Design the piece that steadies the free end of a wafer-retaining rod in a rotor turning at 3,200 rpm. With the rod's axis as datum and y up, the spin axis lies 41.5 mm below and 12 mm to one side, and the rod's plastic-capped end, 12.7 mm across and 7 mm long, pushes away from it with 250 N. The rotor's front ring has countersunk holes for M4 screws at y 40.5 and 51.5, its rear face is level with the rod's end, and its inner edge passes at about y 32.5; a second rod with the same support stands 24 mm to the side. The piece must come off to release the cap, and is sprayed with deionised water; 300 are needed a year.

The rod pushes outward and slightly sideways, so a U-shaped saddle, open toward the spin axis, can hold it and still slip off. I cut it by laser from 6.35 mm 316L, which stays clean in deionised water once electropolished. No bends are needed.

The saddle is 12.8 mm wide, 0.1 mm over the cap. Its nose is 19.2 mm across the rounded corners, which leaves 4.8 mm to the neighbouring support, and tapers to a 12 mm strip.

Most of the 250 N runs straight along the strip into the ring. The sideways part is 250 x 12 / 43.2 = 69 N. At the first screw, 40.5 mm away, it makes 2.8 N m. The piece spins too: the 23 g of it inside that screw push sideways with 0.023 x 335² x 0.012 = 31 N, about 20 mm from the screw, and add 0.6 N m. Together that is 3.4 N m, or about 23 MPa across the drilled section.

Two tapped M4 holes, 11 mm apart, keep the strip from turning. The thread is in this piece, so the screws go in from the front and their heads lie flush in the ring.

The part in CadQuery (millimetres):

```python
"""Lower retainer."""

import math
import cadquery as cq


def both_sides(*points):
    return [(side * x, y) for x, y in points for side in (-1, 1)]


PLATE6 = 6.35
SLEEVE_D = 12.7
RETAINER_NOSE = 20
WAFER_OFFSET, WAFER_GAP = 2.5, 1.2  # spinning presses the wafers into their slots
LOWER_WAFER = 76.2
LOWER_KEEPER_X = 12
LOWER_KEEPERS = both_sides((LOWER_KEEPER_X, math.sqrt((LOWER_WAFER / 2 + WAFER_GAP + SLEEVE_D / 2) ** 2 - LOWER_KEEPER_X**2) - WAFER_OFFSET))
LOWER_RETAINER_W, LOWER_RETAINER_SCREWS = 12, both_sides((LOWER_KEEPER_X, 82), (LOWER_KEEPER_X, 93))

width = LOWER_RETAINER_W
keeper = LOWER_KEEPERS[0]
screws = LOWER_RETAINER_SCREWS

holes = [(x - keeper[0], y - keeper[1]) for x, y in screws if abs(x - keeper[0]) < width / 2]
side, saddle = [(RETAINER_NOSE / 2, -2), (width / 2, 10), (width / 2, max(y for _, y in holes) + 7)], SLEEVE_D + 0.1

part = (
    cq.Workplane("XY")
    .polyline(side + [(-x, y) for x, y in reversed(side)])
    .close()
    .extrude(PLATE6)
    .edges("|Z")
    .fillet(1)
)
part = part.cut(cq.Workplane("XY").center(0, -10).slot2D(20 + saddle, saddle, 90).extrude(PLATE6))
part = part.cut(cq.Workplane("XY").pushPoints(holes).circle(4 / 2).extrude(PLATE6))

result = part
```
